- Job: right-hand bearing plate of a hand-cranked, three-roll sheet bender.
- Datum: lower roll's axis and the plate's inner face; y rearward, z up, in mm.
- Lower bush: 17 diameter, flange 23 × 1 standing 0.5 proud.
- Top bush: 20 diameter, 19 across its flanks, 19.5 high; flats end 16.5 outward. Its axis works at z 30 to 32.5 under an M8 thumbscrew, then rises to z 45.5 and leaves forward without tools.
- Rear block: 15.9 wide, round-topped, foot 10 below its axis. From (34.2, 0) it moves 17 up or 1 down, leaning 25° forward, on an M8 thumbscrew.
- Beam: M8 screws at (−16, −62), (14, −32); 5 mm dowels, 6 proud, at (14, −62), (−16, −32).
- Feed table: M5 screw from the front, y −26, z −4, 7.5 outward.
- Loads: top bush 3,500 N up, lower 2,700 N down, rear 1,000 N down its slope.
- Dry, unheated workshop; 2,000 a year.

The plate must hold three bearings in place, yet release one without tools. I use 15 mm S235, laser cut, then milled, bored, tapped and zinc plated.

The top bush gets an L-shaped slot: upright and 19.2 wide where it works, then a level mouth 20 high, open to the front. The ledge at z 35 keeps the front flank straight to 34, above the bush's axis on the thickest sheet.

This leaves an arm 10 high over the bush. The screw's force gives 3,500 × 9.6 / (15 × 10²/6) = 134 MPa at its root, before counting the 6 mm corner radius. That is too close for grey iron, so the plate is steel.

The rear slot is 16 wide. The edge below it is cut square to the slot, so its thumbscrew enters straight and has 19.5 mm of thread.

The lower dowel hole is 0.4 mm longer along the diagonal, to take up errors in the dowels' spacing.

The part in OpenSCAD (millimetres):

```openscad
// Right plate. x runs rearward and y up, both from the lower roll's axis; z runs outward
// from the middle of the plate's thickness, so the finished inner face is at z = -7.5.

$fn = 96;
eps = 0.01;

TAP_DRILL = 4.2;  // M5
CLEARANCE_HOLE = 9;  // M8
DRILL_POINT = 118;
EDGE = 0.5;  // chamfer at the outer end of the lower bush's seat
ROLL_D = 30;
PLATE_T = 15;
PLATE_TOP = 65;
PLATE_BOTTOM = -70;
PLATE_FRONT = -26;
PLATE_REAR = 54;
FOOT_DEPTH = 50;
PLATE_CORNER_R = 1;
PLATE_NOOK_R = 4;
FOOT_REAR = PLATE_FRONT + FOOT_DEPTH;
LOWER_BUSH_D = 17;
BUSH_FLANGE_D = 23;
SPOT_FACE_D = BUSH_FLANGE_D + 1;
SPOT_FACE_DEPTH = 0.5;
SEAT_LEAD = 1;
BUSH_D = 20;
BUSH_FLATS = 19;
PLATE_ARM = 10;  // over the slot, tapped for the pinch screw
TOP_SLOT_MOUTH = 20;
TOP_SLOT_R = 6;
TOP_SLOT_W = BUSH_FLATS + 0.2;
TOP_SLOT_SINK = 0.5;  // the top roll lies on the lower roll, clear of the slot's floor
TOP_SLOT_LEAD_R = 1;  // leaves the bush a straight flank over the thickest sheet
PINCH_TIP = ROLL_D + BUSH_FLATS / 2;
RELEASE = 50;  // forward, so that the top slot's outline runs out past the plate's front edge
SLOT_LEAN = 25;
SLOT_OFFSET = ROLL_D + 1;  // of the slot's middle from the lower roll's axis
SLOT_W = 16;
SLOT_CORNER_R = 4.2;
REAR_RISE = 17;  // from the flat pass
REAR_DROP = 1;
SLOPE_BELOW = 30.5;  // the plate's tapped, sloping edge, under the rear roll
BLOCK_FOOT = 10;
REAR_Y = SLOT_OFFSET / cos(SLOT_LEAN);
THUMB_M = 8;
BEAM_Y = PLATE_FRONT + FOOT_DEPTH / 2;
FRAME_SCREW_Z = -47;
FRAME_SCREW_PITCH = 30;
FRAME_SCREWS = [for (s = [-1, 1]) [BEAM_Y + s * FRAME_SCREW_PITCH / 2, FRAME_SCREW_Z + s * FRAME_SCREW_PITCH / 2]];
DOWEL_D = 5;
DOWEL_PLAY = 0.03;
DOWEL_SLOT = 0.4;  // a plate's lower hole is so much longer toward the upper one, for the error in their distance
DOWEL_DRILL_D = 4.8;
DOWEL_LEAD = 0.3;
DOWEL_REAM_DEPTH = 7;  // in the plates
DOWEL_DRILL_DEPTH = 8;
DOWELS = [for (p = FRAME_SCREWS) [2 * BEAM_Y - p[0], p[1]]];
PAN_M = 5;
PAN_TAP_DEPTH = 10.5;
PAN_DRILL_DEPTH = 12.5;
TABLE_SCREW_Z = -4;


// Rounds the outer and the inner corners of an outline.
module rounded(outer, inner) {
    offset(r = -inner) offset(delta = inner)
        offset(r = outer) offset(delta = -outer)
            children();
}

// The room of a blind tapped hole, from z = 0 down.
module blind_thread(size, tap_depth, drill_depth) {
    core = TAP_DRILL / 2;
    point = core / tan(DRILL_POINT / 2);
    rotate_extrude()
        polygon([[0, eps], [size / 2, eps], [size / 2, -tap_depth], [core, -tap_depth],
                 [core, -drill_depth], [0, -drill_depth - point]]);
}

// The room of a blind reamed hole with its lead-in, from z = 0 down
module dowel_hole(ream_d, ream_depth, drill_depth) {
    r = ream_d / 2;
    core = DOWEL_DRILL_D / 2;
    point = core / tan(DRILL_POINT / 2);
    rotate_extrude()
        polygon([[0, eps], [r + DOWEL_LEAD + eps, eps], [r, -DOWEL_LEAD], [r, -ream_depth],
                 [core, -ream_depth], [core, -drill_depth], [0, -drill_depth - point]]);
}

// Height of a plate's sloping edge, which is square to the rear slot.
function slope_height(depth) = (depth - REAR_Y) * tan(SLOT_LEAN) - SLOPE_BELOW / cos(SLOT_LEAN);

module plate_outline() {
    rounded(PLATE_CORNER_R, PLATE_NOOK_R)
        polygon([[PLATE_FRONT, PLATE_BOTTOM], [FOOT_REAR, PLATE_BOTTOM],
                 [FOOT_REAR, slope_height(FOOT_REAR)], [PLATE_REAR, slope_height(PLATE_REAR)],
                 [PLATE_REAR, PLATE_TOP], [PLATE_FRONT, PLATE_TOP]]);
}

// Upright where the bush works, then level and open to the front.
module top_slot() {
    flank = TOP_SLOT_W / 2;
    floor_y = ROLL_D - BUSH_D / 2 - TOP_SLOT_SINK;
    roof = PLATE_TOP - PLATE_ARM;
    ledge = roof - TOP_SLOT_MOUTH;
    rounded(TOP_SLOT_R, TOP_SLOT_LEAD_R)
        polygon([[-RELEASE, ledge], [-flank, ledge], [-flank, floor_y],
                 [flank, floor_y], [flank, roof], [-RELEASE, roof]]);
}

// Outline of a rear block or its slot: a flat foot, and a round top centred at above.
module arch(width, below, above, corner_r) {
    hull() {
        for (s = [-1, 1])
            translate([s * (width / 2 - corner_r), corner_r - below]) circle(corner_r);
        translate([0, above]) circle(width / 2);
    }
}

// The way of a rear block
module rear_slot() {
    translate([REAR_Y, 0]) rotate(SLOT_LEAN)
        arch(SLOT_W, BLOCK_FOOT + REAR_DROP, REAR_RISE, SLOT_CORNER_R);
}

// Along the diagonal on which the dowels stand
module dowel_slot() {
    translate(DOWELS[0]) rotate(-45)
        hull()
            for (s = [-1, 1])
                translate([s * DOWEL_SLOT / 2, 0]) circle(d = DOWEL_D + DOWEL_PLAY);
}

// H7 seat of the lower bush, with spot face and lead-in for its flange
module lower_bush_seat() {
    r = LOWER_BUSH_D / 2;
    top = PLATE_T / 2;
    face = top - SPOT_FACE_DEPTH;
    rotate_extrude()
        polygon([[0, -top - eps], [r + EDGE + eps, -top - eps], [r, -top + EDGE],
                 [r, face - SEAT_LEAD], [r + SEAT_LEAD, face], [SPOT_FACE_D / 2, face],
                 [SPOT_FACE_D / 2, top + eps], [0, top + eps]]);
}

// Its inner face looks toward +z, until it is mirrored below.
module side_plate() {
    difference() {
        linear_extrude(PLATE_T, center = true)
            difference() {
                plate_outline();
                top_slot();
                rear_slot();
                for (p = FRAME_SCREWS)
                    translate(p) circle(d = CLEARANCE_HOLE);
            }
        lower_bush_seat();
        // A short slot and a round hole for the dowels
        for (i = [0, 1])
            translate([DOWELS[i][0], DOWELS[i][1], PLATE_T / 2])
                dowel_hole(DOWEL_D + i * DOWEL_PLAY, DOWEL_REAM_DEPTH, DOWEL_DRILL_DEPTH);
        translate([0, 0, PLATE_T / 2 - DOWEL_REAM_DEPTH])
            linear_extrude(DOWEL_REAM_DEPTH + eps) dowel_slot();
        // Threads of the two thumbscrews
        translate([0, PINCH_TIP, 0]) rotate([-90, 0, 0])
            cylinder(d = THUMB_M, h = PLATE_TOP - PINCH_TIP + eps);
        translate([REAR_Y, 0, 0]) rotate([0, 0, SLOT_LEAN]) rotate([90, 0, 0])
            cylinder(d = THUMB_M, h = SLOPE_BELOW + eps);
        // Thread of the table screw
        translate([PLATE_FRONT, TABLE_SCREW_Z, 0]) rotate([0, -90, 0])
            blind_thread(PAN_M, PAN_TAP_DEPTH, PAN_DRILL_DEPTH);
    }
}


mirror([0, 0, 1]) side_plate();
```
